- Keeps visitors' fingers and sleeves out of a small belt drive that turns at up to 3000 rpm.
- Closes against a flat plate, 103.5 x 51.5 mm with 2 mm corners. Datum: the screw shaft's axis on the plate's face. The plate reaches from x = -76 to 27.5 and from y = -30 to 21.5.
- Two pulleys, 16 mm across their flanges, at (0, 0) and (-52, 0). The second can shift from x = -53 to -49. Both shafts end 16 mm from the plate.
- M4 screw heads, 7 mm across and 4 mm high, at x = ±21 and y = -13 and 11. Four M3 heads, 3 mm high, sit 15.5 mm either way from the second pulley.
- M3 threads in the plate, 4 mm deep, at (0, 15) and (-52, -24).
- Comes off for belt changes. No load but a knock.
- Quantity: 10 a year.

A closed box with two deep screw wells suits powder printing in PA12. Bent sheet would need corner joints, and ten a year don't justify a mould.

The outline follows the plate, so no edge stands out. The walls are 2 mm, which leaves 1 mm beside the outermost M4 heads. Inside, the box is 16.5 mm deep, so the shafts' ends clear it by 0.5 mm, and it stands 18.5 mm off the plate.

The two fixing points lie above one pulley and below the other, where 10 mm bosses miss the belt. The upper boss still clears its pulley's flange by 2 mm. Each boss has a 10 mm deep well for the screw's head, leaving 8.5 mm to clamp. An M3 x 12 then enters the plate by 3.5 mm and doesn't come out behind it. The outer edge is chamfered by 1 mm for the hands that take it off.

The part in FreeCAD (millimetres):

```python
"""Belt cover. The plate's face is z = 0, and the cover reaches from it to -z. The origin lies 30 mm below the screw shaft's axis, so each y is 30 more than in the brief."""

import FreeCAD as App
import Part
from FreeCAD import Vector

CLEAR = {3: 3.4, 4: 4.5, 5: 5.5, 6: 6.6, 10: 11}
COUNTERBORE = {3: 6, 4: 8, 5: 9.5, 6: 11}
LEAD_IN = 0.5
BODY_W = 55
BLOCK_R = 2
MOTOR_Y = -52
MOTOR_PLATE_H = 51.5
MOTOR_PLATE_END = -76
MOTOR_PLATE_W = BODY_W / 2 - MOTOR_PLATE_END
COVER_L, COVER_WALL, COVER_GRIP, COVER_BOSS_D = 18.5, 2, 8.5, 10
COVER_HOLES = [(0, 45), (MOTOR_Y, 6)]


def hole(x, y, d, depth):
    return Part.makeCylinder(d / 2, depth, Vector(x, y, -COVER_L))


cover = Part.makeBox(MOTOR_PLATE_W, MOTOR_PLATE_H, COVER_L, Vector(MOTOR_PLATE_END, 0, -COVER_L))
upright = [e for e in cover.Edges if abs(e.CenterOfMass.z + COVER_L / 2) < 0.01]
cover = cover.makeFillet(BLOCK_R, upright)
outer = [e for e in cover.Edges if abs(e.CenterOfMass.z + COVER_L) < 0.01]
cover = cover.makeChamfer(COVER_WALL / 2, outer)

inside_l = COVER_L - COVER_WALL
cover = cover.cut(Part.makeBox(
    MOTOR_PLATE_W - 2 * COVER_WALL,
    MOTOR_PLATE_H - 2 * COVER_WALL,
    inside_l,
    Vector(MOTOR_PLATE_END + COVER_WALL, COVER_WALL, -inside_l),
))

bosses = [Part.makeCylinder(COVER_BOSS_D / 2, inside_l, Vector(x, y, -inside_l)) for x, y in COVER_HOLES]
cover = cover.fuse(bosses).removeSplitter()

for x, y in COVER_HOLES:
    cover = cover.cut(hole(x, y, COUNTERBORE[3] + LEAD_IN, COVER_L - COVER_GRIP))
    cover = cover.cut(hole(x, y, CLEAR[3], COVER_L))

result = cover.removeSplitter()
Part.show(result)
```
